Half of a walking robot's leg is wanted: a mirrored partner lies against it lower down, and the two act as one. At the top it turns in a rolled steel lip of 1.2 mm bore, which runs from 4.4 to 10 mm either side of the leg's middle plane; a crimp tube 2 mm long must fit on its end between 1.6 and 4.4 mm. From 72 to 80 mm below that axis, a sleeve clamps both halves side by side, touching, and takes the drive's pull. The foot should meet the floor 100 to 115 mm below the axis and hold a shrink cap 16 mm long. One foot may carry 1.6 N upward and 1.3 N along the floor, all of it on one half. Thirty of this hand are needed a year, for dry indoor use.

The 1.2 mm bore sets the wire at 1 mm. The worst section is at the sleeve's lower end, 27.4 mm above the heel: 2.06 N × 27.4 mm / 0.098 mm³ = 576 MPa, and at most 675 MPa when the toe's tip carries the load. Soft wire would yield, so I take music wire of 2200 MPa, bent cold as drawn, then zinc-plated and baked.

All bends have a 2 mm centre-line radius, 1.5 mm inside, which hard wire takes. The hip pin starts 1.8 mm from the middle, so it passes right through the crimp tube. The side leaves the hip 12 mm out and slopes in to the middle at 71.5 mm, just above the sleeve. The pair is 24 mm wide at the top, but the lip ends 10 mm out, so its base against sideways load is 20 mm.

Below the sleeve the shin kicks out 5° for 26 mm to a heel 107 mm down. An 11 mm toe, turned out another 75°, holds the cap. The ends are chamfered 0.2 mm to enter the lip.

The model, in build123d:

```python
"""Leg."""

import math
from build123d import *

PIN_TIP = 1.8
WIRE_D, WIRE_BEND, WIRE_CHAMFER = 1, 2, 0.2
LEG_BASE = 24
THROAT = 71.5
ANKLE = 81.5
SHIN, SHIN_ANGLE, TOE, TOE_ANGLE = 26, 5, 12, 80


def down(angle, length=1):
    """A step in a leg's plane, at an angle from straight down."""
    return Vector(math.sin(math.radians(angle)), 0, -math.cos(math.radians(angle))) * length


HEEL = down(0, ANKLE) + down(SHIN_ANGLE, SHIN)
TOE_TIP = HEEL + down(TOE_ANGLE, TOE - WIRE_D)


def leg_path(hand):
    """Hip pin, one side of the triangle, shin and toe; hand is 1 for this half, on the +y side, and -1 for its mirrored partner."""
    beside = Vector(0, hand * WIRE_D / 2, 0)
    with BuildLine() as path:
        FilletPolyline((0, hand * PIN_TIP, 0), (0, hand * LEG_BASE / 2, 0),
                       *(p + beside for p in (down(0, THROAT), down(0, ANKLE), HEEL, TOE_TIP)), radius=WIRE_BEND)
    return path.wire()


path = leg_path(1)

with BuildPart() as wire:
    with BuildSketch(Plane(path @ 0, z_dir=path % 0)):
        Circle(WIRE_D / 2)
    sweep(path=path)
    chamfer([end.edge() for end in wire.faces().filter_by(GeomType.PLANE)], WIRE_CHAMFER)

result = wire.part
```
